Each thruster of an underwater vehicle has a ring round its propeller that guides the water, carries the motor and fixes the unit to the vehicle.

Datum: propeller axis; z toward the motor's nose, with z = 0 at 4 mm behind the blades' middle.

- Propeller: 76 mm diameter, turning both ways. Its 40 mm hub ends at z -7.5, and screw heads at -9.2.
- Motor: four arms at 45°, 135°, 225° and 315°. Tips are 7 mm wide, end at 43.5 mm radius and lie at z 12.5 to 20.5. Each takes a radial 2.2 mm tapping screw at z 16.5.
- Mounting: flat face 53 mm from the axis, at 0°, with four M3 threads on a 19 mm square about z 0. Of a vehicle's seven units, four lie level with this face to the side, and three stand nose down.
- Thrust: 40 N either way, through the mounting face.
- Depth 300 m, sea water. It should weigh next to nothing in water.
- 210 a year.

I print the duct in PA12, which weighs about as much as water. The 78 mm bore leaves 1 mm round the blades. The nose end flares into a rounded mouth, and the outside tapers toward the tail.

A solid ring would waste powder, and a sealed hollow one would have to bear 3 MPa. So three chambers with 1.4 mm walls, thinning to 1.2 mm beside the arms' recesses, lie between the arms, each with two 4.2 mm holes to the bore. Powder leaves through these, and the sea comes in and balances the pressure. The quarter at 0° stays solid and carries the 28 mm square pad, with holes for heat-set M3 inserts.

The arms drop into recesses open toward the nose, 0.5 mm wider than their tips. The recess walls take the motor's torque, and the screws hold the arms in against forward thrust.

Behind the hub, a hollow tail cone on three 2.4 mm vanes closes the flow. It starts at z -10.5, just clear of the turning screw heads.

Air must get out when the duct enters the water. With holes in the bore alone, the top chamber of a level unit would keep about 11 cm³, and a closed tail cone on a nose-down unit about 18 cm³. That is at least 11 g and 18 g of unwanted lift, which fades with depth. So each chamber also has two 6 mm vents through its outer wall, midway between the arms at z 10 and z -17, and the cone has one through its tip. Under a 3 mm vent, surface tension would hold back a layer of air nearly 10 mm deep, which is most of the top chamber. At 6 mm the layer is under 5 mm, and the bubbles left in the corners lift by a few grams at most.

CAD program (CadQuery, mm):

```python
"""Duct."""

import math

import cadquery as cq

SIDES = (1, -1)
CLEAR = {2: 2.4, 2.2: 2.6, 2.9: 3.4, 3: 3.4, 4: 4.5, 4.2: 4.5, 5: 5.5, 8: 9}  # clearance holes
DUCT_R, DUCT_BORE_R, DUCT_HALF, DUCT_EXIT_R = 48.5, 39, 23, 42
DUCT_WALL, CHAMBER_ANGLES, CHAMBER_SPAN, DRAIN_D, DRAIN_ANGLE, DRAIN_Z = 1.4, (90, 180, 270), 76, 4.2, 33, -6
VENT_D, VENTS_Z = 6, (10, -17)  # wide enough for air to pass in spite of surface tension
PAD_H, PAD_W, PAD_PITCH = 53, 28, 19
HUB_R, TAIL_TOP, TAIL_TIP, VANES, VANE_T = 20, -10.5, -41, 3, 2.4
ARM_ANGLES, ARM_TIP_R, ARM_TIP_W, ARM_SCREW_Z, ARM_SCREW_R = (45, 135, 225, 315), 43.5, 7, 16.5, 45.8
INSERT_D = {3: 4, 4: 5.6, 5: 6.4}
INSERT_LENGTH = 6


def radial(angle, radius, z):
    """A place on a round face, with z pointing out."""
    c, s = math.cos(math.radians(angle)), math.sin(math.radians(angle))
    return cq.Workplane(cq.Plane(origin=(radius * c, radius * s, z), xDir=(0, 0, -1), normal=(c, s, 0)))


def ogive(radius, base, tip):
    """A streamlined cone."""
    return (
        cq.Workplane("XZ")
        .moveTo(0, tip)
        .lineTo(0, base)
        .lineTo(radius, base)
        .bezier([(radius, base), (radius, base + 0.6 * (tip - base)), (0.4 * radius, tip), (0, tip)])
        .close()
        .revolve(360, (0, 0, 0), (0, 1, 0))
    )


def foil():
    """The section of the duct's ring."""
    return (
        cq.Workplane("XZ")
        .moveTo(DUCT_EXIT_R, -DUCT_HALF)
        .lineTo(DUCT_BORE_R, -DUCT_HALF)
        .lineTo(DUCT_BORE_R, 11)
        .bezier([(DUCT_BORE_R, 11), (DUCT_BORE_R, 17), (42, DUCT_HALF), (45.5, DUCT_HALF)])
        .bezier([(45.5, DUCT_HALF), (47.5, DUCT_HALF), (DUCT_R, 19), (DUCT_R, 14)])
        .bezier([(DUCT_R, 14), (DUCT_R, 2), (46, -12), (DUCT_EXIT_R, -DUCT_HALF)])
        .close()
    )


duct = foil().revolve(360, (0, 0, 0), (0, 1, 0))

chamber = foil().offset2D(-DUCT_WALL, "intersection").revolve(CHAMBER_SPAN, (0, 0, 0), (0, 1, 0))
for angle in CHAMBER_ANGLES:  # flooded chambers between the arms, each with two drain holes and two vents
    duct = duct.cut(chamber.rotate((0, 0, 0), (0, 0, 1), angle - CHAMBER_SPAN / 2))
    for s in SIDES:
        drain = radial(angle + s * DRAIN_ANGLE, DUCT_BORE_R, DRAIN_Z)
        duct = duct.cut(drain.circle(DRAIN_D / 2).extrude(2 * DUCT_WALL, both=True))
    for z in VENTS_Z:  # from inside the chamber outward
        duct = duct.cut(radial(angle, DUCT_BORE_R + 2, z).circle(VENT_D / 2).extrude(10))

duct = duct.union(ogive(HUB_R - 1, TAIL_TOP, TAIL_TIP))
for k in range(VANES):
    vane = radial(60 + 360 * k / VANES, 12, -16.5).slot2D(10, VANE_T).extrude(DUCT_BORE_R - 11)
    duct = duct.union(vane)

pad_face = cq.Workplane("YZ", origin=(PAD_H, 0, 0))
pad = pad_face.rect(PAD_W, PAD_W).extrude(DUCT_BORE_R + 1 - PAD_H).edges("|X").fillet(4.5)
duct = duct.union(pad)

duct = duct.cut(ogive(HUB_R - 1 - DUCT_WALL, TAIL_TOP, TAIL_TIP + DUCT_WALL))
# the tail cone's vent
duct = duct.cut(
    cq.Workplane("XY", origin=(0, 0, TAIL_TIP)).circle(VENT_D / 2).extrude(2 * DUCT_WALL, both=True)
)
duct = duct.cut(
    cq.Workplane("YZ", origin=(PAD_H, 0, 0))
    .rarray(PAD_PITCH, PAD_PITCH, 2, 2)
    .circle(INSERT_D[3] / 2)
    .extrude(-(INSERT_LENGTH + 2))
)

recess = (
    cq.Workplane("XY")
    .box(8, ARM_TIP_W + 0.5, 15, centered=(False, True, False))
    .translate((ARM_TIP_R + 0.1 - 8, 0, ARM_SCREW_Z - 4))
)
for a in ARM_ANGLES:  # recesses for the motor's arms
    duct = duct.cut(recess.rotate((0, 0, 0), (0, 0, 1), a))
    duct = duct.cut(radial(a, ARM_SCREW_R, ARM_SCREW_Z).circle(2.4).extrude(5))
    duct = duct.cut(radial(a, ARM_SCREW_R, ARM_SCREW_Z).circle(CLEAR[2.2] / 2).extrude(-4))

result = duct
```
